A wire feeder of about 8 kg rides on a robot's elbow housing, tilted 12° with its outlet up. This part joins the two. Datum: the housing's top face above the elbow axis; x forward, z up, mm.

- Housing: flat from x −50 to 110, with M6 threads at x 5 and 75, y ±28.
- Feeder tray: a channel open downward, 114 wide inside, centred on y 0. Its skirts have M6 clearance holes at (x −20, z 27) and (x 77, z 47).
- The underside of the tray's web rises from z 55 at x −44 to z 86 at x 100. Screw heads hang from it.
- Shocks of 5 g sideways: 400 N, acting 120 above the housing.
- Spatter.
- 1,500 a year, fitted by hand.

The tray opens downward, so an upward channel between its skirts joins them with plain screws. I fold it from 3 mm S235, 113 mm wide outside and 144 mm long, and paint it.

At the tray's full inside width of 114 mm it would have no clearance, and paint and the folds' tolerance would make it jam. The 113 mm leave 0.5 mm a side before paint, which the tray's screws draw up.

The tilt lies in the side walls. Their top edges slope by 12°, from 34 mm high at the rear to 65 mm in front, and end about 21 mm below the tray's web, clear of its screw heads. Both folds stay square.

Four holes in the floor match the housing, and two in each wall the tray.

A sideways shock lifts one wall with 400 × 120 / 110 = 436 N and bends it with 200 N at up to 47 mm. If both add at the floor's screw line, the stress is (436 × 27 + 200 × 47) / 196 = 108 N/mm², under half the yield strength.

The model, in CadQuery:

```python
"""Feeder saddle. Tilts the feeder on the elbow housing."""

from math import radians, tan
import cadquery as cq

CLEARANCE = {3: 3.4, 4: 4.5, 5: 5.5, 6: 6.6, 8: 9, 10: 11, 12: 13.5, 16: 18}

ELBOW_RISE = 130
FEED_RISE, FEED_TILT = 316, 12  # the wire's line above the elbow axis
CASE_HALF = 63
FEED = cq.Location((0, 0, FEED_RISE - ELBOW_RISE - CASE_HALF), (0, 1, 0), -FEED_TILT)  # seen from the saddle's seat
TRAY_HALF = 60
TRAY_TOP = -54
TRAY_T = 3
SADDLE_FROM, SADDLE_TO = -44, 100  # along the elbow housing
SADDLE_GAP = 0.5  # on each side in the tray, for paint and the folds' tolerance


def on_feed(x, z):
    """A point of the feeder's side view, in the saddle's side view."""
    px, _, pz = (FEED * cq.Location((x, 0, z))).toTuple()[0]
    return px, pz


half = TRAY_HALF - TRAY_T * 1.5 - SADDLE_GAP
rim = on_feed(-120, TRAY_TOP - 24)
height = lambda x: round(rim[1] + (x - rim[0]) * tan(radians(FEED_TILT)))

# The inside of the fold; the inner radius is the sheet's thickness
channel = (
    cq.Workplane("XY", origin=(SADDLE_FROM, 0, TRAY_T))
    .box(SADDLE_TO - SADDLE_FROM, 2 * half - TRAY_T, 90, centered=(False, True, False))
    .faces("<Z").edges("|X").fillet(TRAY_T)
)
saddle_holes = (
    cq.Workplane("XY", origin=(40, 0, 0))
    .rarray(70, 56, 2, 2)
    .circle(CLEARANCE[6] / 2)
    .extrude(TRAY_T)
)
tray_holes = (
    cq.Workplane("XZ")
    .pushPoints([on_feed(-40, -90), on_feed(60, -90)])
    .circle(CLEARANCE[6] / 2)
    .extrude(TRAY_HALF, both=True)
)

saddle = (
    cq.Workplane("XZ")
    .polyline([(SADDLE_FROM, 0), (SADDLE_TO, 0), (SADDLE_TO, height(SADDLE_TO)), (SADDLE_FROM, height(SADDLE_FROM))])
    .close()
    .extrude(half + TRAY_T / 2, both=True)
    .faces("<Z").edges("|X").fillet(2 * TRAY_T)
    .cut(channel)
    .cut(saddle_holes)
    .cut(tray_holes)
)

result = saddle
```
